- Task: one pole of a robot's charging contact, carrying 3 A at 42 V from a dock's sprung contact.
- Datum: the middle of the strip's back.
- Seat: a groove in a plastic block, 82.2 mm long, 10.2 high and 7 deep, with round ends. The face must stand 8 mm out of the block.
- Fixing: two M4 screws from behind, 13 mm to each side. They reach up to 6.5 mm into the strip, and one of them also carries the current.
- Dock: its contact presses with 20 N. It may land 30 mm to either side, and 2.5 mm above or below the middle, and it slides a little as the robot arrives.
- Room air. The face is open to touch and must not tarnish.
- 600 a year.

The contact has to land on flat metal wherever the robot stops. The strip fills its groove at 82 x 10 mm, and is 15 mm thick, so 8 mm shows. A 1.5 mm chamfer round the face lets a sliding contact ride up instead of catching. It leaves a flat 79 mm long and 7 high, which covers 3.5 mm above and below the middle where 2.5 is asked.

Brass C360 conducts well and cuts and taps easily, so the strip is milled from bar. Bare brass would tarnish and raise the contact's resistance. It gets 3 µm of nickel and 0.5 µm of gold on top.

The two M4 threads are blind: 8 mm of thread in a 10 mm hole. The screws cannot bottom, and the contact face stays unbroken. The round ends match a groove cut with a plain end mill.

CAD program (FreeCAD, mm):

```python
"""Charging strip."""

import FreeCAD as App
import Part
from FreeCAD import Vector

SIDES = (-1, 1)
TAP_DRILL = {2.5: 2.05, 3: 2.5, 4: 3.3, 5: 4.2}
STRIP = (82, 10, 15)
STRIP_SCREWS = 26
STRIP_THREAD = 8
STRIP_DRILL = 10
Z = Vector(0, 0, 1)


def facing(point, way):
    """A place at point whose z runs along way."""
    return App.Placement(point, App.Rotation(Z, way))


def slot(length, width):
    r = width / 2
    x = length / 2 - r
    return Part.Face(Part.Wire([
        Part.LineSegment(Vector(-x, -r, 0), Vector(x, -r, 0)).toShape(),
        Part.Arc(Vector(x, -r, 0), Vector(x + r, 0, 0), Vector(x, r, 0)).toShape(),
        Part.LineSegment(Vector(x, r, 0), Vector(-x, r, 0)).toShape(),
        Part.Arc(Vector(-x, r, 0), Vector(-x - r, 0, 0), Vector(-x, -r, 0)).toShape(),
    ]))


def blind_thread(d, thread, drill):
    """A tapped hole below z = 0, with the drill's point."""
    r = TAP_DRILL[d] / 2
    hole = Part.makeCylinder(d / 2, thread, Vector(0, 0, 0), -Z)
    bore = Part.makeCylinder(r, drill, Vector(0, 0, 0), -Z)
    point = Part.makeCone(r, 0, 0.6 * r, Vector(0, 0, -drill), -Z)
    return hole.multiFuse([bore, point]).removeSplitter()


STRIP_CHAMFER = 1.5

strip = slot(*STRIP[:2]).extrude(Vector(0, 0, STRIP[2]))
top_edges = [e for e in strip.Edges if e.CenterOfMass.z > STRIP[2] - 0.01]
strip = strip.makeChamfer(STRIP_CHAMFER, top_edges)
for s in SIDES:
    place = facing(Vector(s * STRIP_SCREWS / 2, 0, 0), -Z)
    hole = blind_thread(4, STRIP_THREAD, STRIP_DRILL)
    strip = strip.cut(hole.transformed(place.toMatrix()))

result = strip.removeSplitter()
Part.show(result)
```
